- The fixed friction face of a motor's holding brake.
- Datum: friction face at z = 0; the brake's magnet lies on the +z side.
- Friction disc: its lining, 50 to 58 mm across, is pressed on the face with 302 N, and puts half of 6.5 N m into the plate. A 38 mm boss on the disc turns within the plate and reaches z = -3.
- Three spacers, 5.5 mm across, stand on the face on a 65 mm circle at 45, 165 and 285 degrees. M3 screws with 5.7 mm heads pass through plate and spacers.
- Two 1 mm leads pass the edge at 90 degrees, about 34.5 mm from the axis.
- Room: a 78 mm circle. A fixed collar, 48 to 50.4 mm across, ends at z = -2.8.
- Dry, near hot windings. 20,000 a year.

A flat ring with holes is blanked from mild steel in one stroke. What matters is the face: both sides are ground flat, because a bowed plate would eat into the small air gap. Phosphate protects it, as zinc would smear under the lining.

It is 2.3 mm thick, which keeps 0.5 mm from the collar in front. The 40 mm bore leaves 1 mm round the disc's boss, and the outside is 72 mm.

The 302 N is held at three screws 56 mm apart, so the plate bends a little between them; how far is to be measured. Half the torque, 3.25 N m, comes to 33 N at each of the three screws, which their clamping takes. Their holes are 3.4 mm.

A round notch of 4 mm radius in the edge lets the leads by.

The part in CadQuery (millimetres):

```python
"""Brake plate. Here z = 0 is its back; the friction face is on top, at z = 2.3, toward the magnet."""

import math
import cadquery as cq

BRAKE_D = 72
BRAKE_CIRCLE = 65  # spacers and their screws
SPACER_ANGLES = (45, 165, 285)
LEAD_NOTCH_D = 8
LEAD_NOTCH_Y = 36.5
PLATE_T = 2.3
PLATE_ID = 40
CLEAR = {2: 2.2, 2.5: 2.7, 3: 3.4, 4: 4.5}


def polar(r, degrees):
    return r * math.cos(math.radians(degrees)), r * math.sin(math.radians(degrees))


def circle_of(d, angles, turn=0):
    return [polar(d / 2, a + turn) for a in angles]


lead_notch = cq.Workplane("XY").center(0, LEAD_NOTCH_Y).circle(LEAD_NOTCH_D / 2).extrude(PLATE_T)

result = (
    cq.Workplane("XY")
    .circle(BRAKE_D / 2)
    .circle(PLATE_ID / 2)
    .pushPoints(circle_of(BRAKE_CIRCLE, SPACER_ANGLES))
    .circle(CLEAR[3] / 2)
    .extrude(PLATE_T)
    .cut(lead_notch)
)
```
